- Carries the front fuel tank of a small unmanned aircraft between two cross frames, with nothing under it in between.
- Datum: centreline, top of the floor, front face of the rear frame; x forward, in mm.
- Rear frame 6 thick, behind x = 0; front frame 4 thick, from x = 213. Each has two slots 24.2 wide, 28 either side of the centreline.
- Tank pads: two, 130 × 12, lengthwise, centred at x = 106.5 and 53 either side. One 25 wide strap ties the tank down round the floor's edges.
- Worst load: 3.5 kg at 4.9 g on landing, 168 N downward.
- Petrol drips and damp are possible.
- Needed: 60 a year.

This floor spans 213 mm unsupported, so bending settles it. I cut it by laser from 4 mm plywood, varnished against petrol, 120 mm wide to reach under both pads. Two 24 mm tabs at each end go through the frames and are glued.

A 90 × 76 mm window takes weight out of the middle, where no pad stands. That leaves a 22 mm strip on each side. With 84 N on each pad and the ends taken as free, the strip sees 3.1 N m, or 53 MPa. Birch plywood bears about 65 MPa along its face grain and far less across it, so the grain must run fore and aft. The glued tabs help, but the margin is thin. I would load-test the first one, and shrink the window if it creaks.

The model, in OpenSCAD:

```openscad
// Tank floor. Here x = 0 lies 45 ahead of the rear frame's front face, and z = 0 halfway through the sheet, 2 below the floor's top.

$fn = 96;
eps = 0.01;

// Frames: [rear face, thickness]
FRONT_SPAR_FRAME = [-51, 6];
BAY_FRAME = [168, 4];
FLOOR_HALF = 60;
TAB_W = 24;
TAB_Y = 28;
TANK_X = (FRONT_SPAR_FRAME[0] + FRONT_SPAR_FRAME[1] + BAY_FRAME[0]) / 2;

thickness = 4;
window = [90, 76];
window_r = min(window) * 0.3;

// A flat piece, about its middle plane.
module plate(thickness) {
    linear_extrude(thickness, center = true)
        children();
}

// A floor between two frames, with two tabs through each.
module floor_outline(aft, front, half) {
    start = aft[0] + aft[1] + 0.1;
    end = front[0] - 0.1;

    translate([start, -half])
        square([end - start, 2 * half]);
    for (y = [-TAB_Y, TAB_Y])
        translate([aft[0], y - TAB_W / 2])
            square([front[0] + front[1] - aft[0], TAB_W]);
}

module rounded_rectangle(size, r) {
    offset(r = r)
        square([size[0] - 2 * r, size[1] - 2 * r], center = true);
}

plate(thickness)
    difference() {
        floor_outline(FRONT_SPAR_FRAME, BAY_FRAME, FLOOR_HALF);
        translate([TANK_X, 0])
            rounded_rectangle(window, window_r);
    }
```
